Both hind legs of a toy frog swing on the ends of one fixed cross bar, held in a 24 mm thick beech body. On each side, 27.25 mm from the body's mid-plane, the 9 mm flange of a steel pivot bush sits flat against the bar's end, clamped by a 3.5 mm wood screw that reaches 14 mm into it. A child may pull a leg with 90 N in any direction, at worst 49 mm from the mid-plane. The heels of the frog's moving jaw come to 9.4 mm from the bar's axis. The bar is in reach of small hands, and 50,000 are wanted each year.

The bushes fix the length at 2 × 27.25 = 54.5 mm. The diameter has to seat a 9 mm flange, keep wood round a screw and stay inside the jaw heels' 9.4 mm.

At 14 mm there is 5 mm of wood round each screw and 2.4 mm to the heels. If one leg's pull comes on the bar alone, it bends with 90 × 37/269 = 12 MPa at the body's face, against about 100 for beech along the grain.

A length of beech dowel does this with almost no machining: faced, drilled and painted, with bare wood left for the glue. The screws go into end grain, so they get a 2.5 mm pilot 15 mm deep. A straight pull of 90 N on the thread is 90/(π × 3.5 × 14) = 0.6 MPa. A pull across the bar loads it far more, since it tips the flange about its rim: 90 × (49 − 27.25)/4.5 = 435 N, or 2.8 MPa. By the handbook formula for wood screws, beech end grain holds about 0.75 × 108 × 0.64² × 3.5 × 14 = 1,600 N here, so the screw stays in. The ends have a 1.5 mm radius, which helps the bar into the body and leaves 11 mm of flat for the 9 mm flange. Chamfers of 0.5 mm would help it in too, but are less round than a toy's edge should be.

CAD program (CadQuery, mm):

```python
"""Hip bar."""

import cadquery as cq

PLAY = 0.5  # running play in wood, on a diameter or beside a washer
WHEEL_T = 15
HUB_L = 12.5
BODY_T = 24  # slim, so that a finger passes between it and the wheels and thighs
WASHER_T = 1
LINK_T = 12
BUSH_L = 11
FLANGE_T = 1.5
PIVOT_PILOT_D = 2.5
PIVOT_SCREW_L = 25
HIP_PILOT_DEPTH = PIVOT_SCREW_L - BUSH_L + 1
LINK_GAP = FLANGE_T + PLAY / 2
REAR_WHEEL_X = BODY_T / 2 + PLAY + WASHER_T + HUB_L  # inner faces
THIGH_X = REAR_WHEEL_X + WHEEL_T - LINK_T
HIP_BAR_D, HIP_BAR_L = 14, 2 * (THIGH_X - LINK_GAP)  # glued through the body; holds the thighs 17 mm off it
EDGE = 1.5  # radius on the ends, in reach of small hands; the flange needs 9 mm of flat inside it

bar = (
    cq.Workplane("XY")
    .cylinder(HIP_BAR_L, HIP_BAR_D / 2)
    .edges("%CIRCLE")
    .fillet(EDGE)
    .faces(">Z")
    .workplane(origin=(0, 0, 0))
    .hole(PIVOT_PILOT_D, HIP_PILOT_DEPTH)
    .faces("<Z")
    .workplane(origin=(0, 0, 0))
    .hole(PIVOT_PILOT_D, HIP_PILOT_DEPTH)
)

result = bar
```
